A humanoid robot's arm hangs on a rotary drive at the shoulder. This part ties that drive to the torso frame. We need 200 a year.

Datum: the drive's axis, where it crosses the frame's outer edges; x points outward.
- Frame: two upright plates, 8 mm thick, with their middles 42 mm before and behind the axis. Their edges lie at x = 0 and can be tapped.
- Drive: 70 mm across, comes from inside. Its mounting face lies at x = 0, with a 56 mm register 2 mm high and eight M3 screws on a 64 mm circle, the first 22.5 degrees from vertical. The screws enter from outside.
- The drive's output, 53 mm across, turns inside the register and reaches x = 13.
- A body cover passes at x = 8.5. Nothing may touch it.
- Load: 94 N m peak about the axis, and the same as a tilting moment.
- Indoors, dry.

The drive has to be centred and held flat, with every screw head under a cover 8.5 mm away. A plate does this, so I mill it from 8 mm 6061 in two set-ups.

The 56 mm bore goes right through. It takes the register, and leaves 1.5 mm round the turning output. The eight M3 holes are counterbored 3 mm deep, so their heads end flush.

Six M4 screws, three into each frame plate at 28 mm spacing, carry the torque. At 94 N m the corner ones see about 350 N each, which friction under an M4 head holds easily. Their heads are sunk 4 mm.

The plate is 96 mm wide, so that it covers both frame edges and leaves 2.25 mm of wall beside the counterbores. It is 70 mm high, no more than the drive itself. The corners have a 6 mm radius.

CAD program (FreeCAD, mm):

```python
"""Shoulder plate. The origin is the robot's, on the floor under its middle; the brief's datum lies at x = 122, y = 0, z = 1280."""

import math

import FreeCAD as App
import Part
from FreeCAD import Vector

X = Vector(1, 0, 0)
SIDES = {1: "left", -1: "right"}
SHOULDER_Z = 1280
SHOULDER_FACE_X = 135
CLEAR = {3: 3.4, 4: 4.5}
HEAD = {3: 5.5, 4: 7}

PLATE = 8  # the link's wall that the case is bolted to
NOSE = 13  # output face to mounting face
CASE_BOLTS = (8, 3, 64)  # count, thread, circle
JOURNAL, RACE = 50, 2  # crossed rollers: bore, inner ring's wall
SPIGOT = JOURNAL + 2 * RACE + 2
PLATE_Y = (38, 46)


def bolt_circle(at, bolts):
    count, _, circle = bolts
    angles = [math.radians(180 + (k - (count - 1) / 2) * 360 / count) for k in range(count)]
    return [at + Vector(0, circle / 2 * math.sin(a), -circle / 2 * math.cos(a)) for a in angles]


def drill(places, d, depth):
    """Holes that go down from the places."""
    return [Part.makeCylinder(d / 2, depth, place, -X) for place in places]


def clear(places, m, depth):
    """Clearance holes, counterbored for cap screws."""
    return drill(places, CLEAR[m], depth) + drill(places, HEAD[m] + 0.5, m)


def case_seat(at):
    """In a link: the H7 bore for a module's spigot, and its counterbored bolt circle."""
    return drill([at], SPIGOT, PLATE) + clear(bolt_circle(at, CASE_BOLTS), CASE_BOLTS[1], PLATE)


PLATE_X = SHOULDER_FACE_X - NOSE
PLATE_MID = sum(PLATE_Y) / 2
TORSO_ARM_SEAT = Vector(PLATE_X + PLATE, 0, SHOULDER_Z)
SHOULDER_PLATE_BOLTS = [Vector(PLATE_X + PLATE, s * PLATE_MID, SHOULDER_Z + z) for s in SIDES for z in (-28, 0, 28)]

part = Part.makeBox(PLATE, 2 * 48, 2 * 35, Vector(PLATE_X, -48, SHOULDER_Z - 35))
part = part.makeFillet(6, [e for e in part.Edges if abs(e.Length - PLATE) < 1e-6])
part = part.cut(case_seat(TORSO_ARM_SEAT) + clear(SHOULDER_PLATE_BOLTS, 4, PLATE))

result = part
Part.show(result)
```
